Operators who fill the dryer by hand need half of its round lid to open. This part is that half; the fixed half has the same rim, 594 mm across, and the two meet along the hopper's diameter with a 1.5 mm gap.

Take the hopper's axis at the lid's top face as datum, with x negative on this side. Three hinges have their pins on x = 0, 3.5 mm above the face. They take M4 screws at x = -15 and y = ±20, ±180 and ±220 mm. A support strip under the split reaches to x = -8 mm.

The barrel's top ring has a radius of 292 mm. On it lies a 3.5 mm sponge seal, radius 270 to 278 mm, with 2.66 mm of height left for it when shut. A draw latch pulls down on a catch at the rim opposite the hinges; its bracket, at radius 295 mm, begins 14.4 mm below the datum.

The lid swings 158° and is lifted by hand. Inside is moist air of up to 140 °C. Yearly need: 800.

A light cover is wanted that stays flat enough to press a soft seal all round its arc. I spin a skirted disc from 1.52 mm stainless 304 and cut it across the middle. Both halves have the same rim, so one spinning can supply both. Stainless stands the moist, hot air over the pellets.

The skirt is 12 mm deep and stiffens the curved edge between latch and hinges. Inside, it clears the top ring by 3.5 mm, and it ends 2.4 mm above the latch's bracket. The flat face squeezes the seal from 3.5 to 2.66 mm, about a quarter.

The half weighs about 1.8 kg. Its weight acts some 130 mm from the hinge line, so lifting at the rim takes 1.8 × 9.81 × 130/297 = 8 N, which is easy with one hand, but not with a bare one. The single sheet has air of 140 °C below and of some 25 °C above; if both faces pass heat about equally well, it settles near (140 + 25)/2 = 82 °C, and metal at 70 °C burns skin within about a second. I therefore have a hot-surface sign stuck on the top face beside the catch, 50 mm wide and of polyester that stands 150 °C, more than the air itself reaches. The sign warns but doesn't cool the rim: whoever opens the lid hot must wear heat-proof gloves, and the dryer's manual has to say so.

Sheet of 1.52 mm would give an M4 screw only two turns of thread. The six holes are therefore 5.4 mm, for clinch nuts, and these lie clear of the support strip.

CAD program (FreeCAD, mm):

```python
"""Hinged lid. A hot-surface sign is stuck on its top face, beside the catch."""

import math
import FreeCAD as App
import Part
from FreeCAD import Vector

G16 = 1.52
CLINCH_HOLE = {3: 4.2, 4: 5.4, 5: 6.4}
LID_R, LID_SKIRT, LID_GAP = 297, 12, 1.5
LID_HINGE_Y = (-200, 0, 200)
LID_HINGE_SCREWS = (30, 40)


def corners(w, h, at=(0, 0)):
    return [(at[0] + i * w / 2, at[1] + j * h / 2) for i, j in ((-1, -1), (1, -1), (1, 1), (-1, 1))]


def folded(radius, skirt, t, r):
    """The section (r, z) of a skirted disc of sheet t thick, with inside bend radius r."""
    bend = Vector(radius - t - r, 0, -t - r)
    diagonal = Vector(math.sqrt(0.5), 0, math.sqrt(0.5))

    def arc(rad):
        return Part.Arc(bend + Vector(rad, 0, 0), bend + diagonal * rad, bend + Vector(0, 0, rad)).toShape()

    def line(a, b):
        return Part.makeLine(Vector(a[0], 0, a[1]), Vector(b[0], 0, b[1]))

    return Part.Face(Part.Wire([
        line((radius, -skirt), (radius, bend.z)),
        arc(r + t),
        line((bend.x, 0), (0, 0)),
        line((0, 0), (0, -t)),
        line((0, -t), (bend.x, -t)),
        arc(r),
        line((radius - t, bend.z), (radius - t, -skirt)),
        line((radius - t, -skirt), (radius, -skirt)),
    ]))


LID_HINGE_HOLES = [p for y in LID_HINGE_Y for p in corners(*LID_HINGE_SCREWS, (0, y))]
LID_SECTION = folded(LID_R, LID_SKIRT, G16, 2 * G16)


def lid_half(side):
    """Half of a skirted disc whose top is z = 0."""
    disc = LID_SECTION.revolve(Vector(0, 0, 0), Vector(0, 0, 1), 360)
    x0 = min(side * LID_GAP / 2, side * 2 * LID_R)
    half = disc.common(Part.makeBox(2 * LID_R - LID_GAP / 2, 4 * LID_R, 3 * LID_SKIRT,
                                    Vector(x0, -2 * LID_R, -2 * LID_SKIRT)))
    holes = [Part.makeCylinder(CLINCH_HOLE[4] / 2, 3 * G16, Vector(x, y, -2 * G16))
             for x, y in LID_HINGE_HOLES if x * side > 0]
    return half.cut(holes)


result = lid_half(-1)
Part.show(result)
```
